This wall closes the rear of a cutlery tray and holds the ends of three partitions. Measure from the middle of its length, its inner face and its underside.

Each side wall has a recess for your end, 7.5 mm wide, with its floor at x = ±121.5 mm; a lap of the side wall hides the end. The rim is at 45 mm.

The partitions are 4.5 mm thick, centred at x = -60, 0 and 60, and stand from 7 mm up to the rim. Their ends reach 2.75 mm past the inner face and may shift by 0.25 mm. A floor panel, 3 mm thick plus 0.05 mm of paint on each face, has its underside at 4 mm and reaches in by 3 mm.

Misuse puts 75 N sideways on a partition's end. Lifting the full tray by this wall puts 18 N on it. Expect damp wiping and a buyer who wants a furniture look. Yearly need: 50,000.

The recesses set a strip 243 mm long and 7.5 mm thick with plain square ends. Laminated bamboo suits the look, with its grain along the length, and the profile can be moulded in long strips before crosscutting.

That profile includes the floor groove, 3.3 mm high and 3.5 mm deep, over a 4 mm lip that carries the panel. The groove may run out at both ends, because the side walls cover them.

Only three housings remain to be routed. Each is 4.7 mm wide, for 0.2 mm of glue room, and 3 mm deep, so that a partition at the end of its shift still fits. They run from the rim down into the groove, which leaves the lip whole and no round corner under the partition. With the shallowest seat, 75 N on a flank gives 75 / (2.5 × 38) = 0.8 MPa. Behind a housing 4.5 mm of wall remains.

The outer long edges get 1.5 mm rounds, the inner ones 0.5 mm chamfers. Varnish follows.

CAD program (FreeCAD, mm):

```python
"""Rear wall."""

import FreeCAD as App
import Part
from FreeCAD import Vector

WIDTH = 250
HEIGHT = 45
WALL = 7.5
DIVIDER = 4.5
EDGE_R = 1.5  # outer edges of the frame
EASE = 0.5  # break on the inner edges, where hands reach in
PITCH = 60  # of the three lengthwise dividers
REBATE = 4  # depth of the corner joint in the side walls
WALL_HOUSING = 3  # depth of a divider's seat in a wall
FIT = 0.2  # room for glue across a housing or groove
BASE = 3  # stock MDF
PAINT = 0.05  # on each face of the base
LIP = 4  # wall under the base
GROOVE_DEPTH = 3.5  # seat of the base in all four walls
INNER_WIDTH = WIDTH - 2 * WALL
FLOOR = LIP + BASE
DIVIDER_HEIGHT = HEIGHT - FLOOR  # what paint and glue add is sanded off with the rim
GROOVE_WIDTH = BASE + 2 * PAINT + FIT
HOUSING_WIDTH = DIVIDER + FIT
END_WALL_LENGTH = INNER_WIDTH + 2 * REBATE
SHORT_XS = [-PITCH, 0]
LONG_X = PITCH
REAR_HOUSINGS = [*SHORT_XS, LONG_X]
length = END_WALL_LENGTH
housings = REAR_HOUSINGS


def long_edges(shape, y):
    return [
        e
        for e in shape.Edges
        if e.Length > HEIGHT and all(abs(v.Y - y) < 1e-6 for v in e.Vertexes)
    ]


strip = Part.makeBox(length, WALL, HEIGHT, Vector(-length / 2, 0, 0))
# The foot has the same edges as the rim
strip = strip.makeChamfer(EASE, long_edges(strip, 0))
strip = strip.makeFillet(EDGE_R, long_edges(strip, WALL))

# Groove for the base
groove = Part.makeBox(length, GROOVE_DEPTH, GROOVE_WIDTH, Vector(-length / 2, 0, LIP))
strip = strip.cut(groove)

# Housings run from the rim down into the groove
for x in housings:
    housing = Part.makeBox(
        HOUSING_WIDTH,
        WALL_HOUSING,
        DIVIDER_HEIGHT,
        Vector(x - HOUSING_WIDTH / 2, 0, FLOOR),
    )
    strip = strip.cut(housing)

result = strip.removeSplitter()
Part.show(result)
```
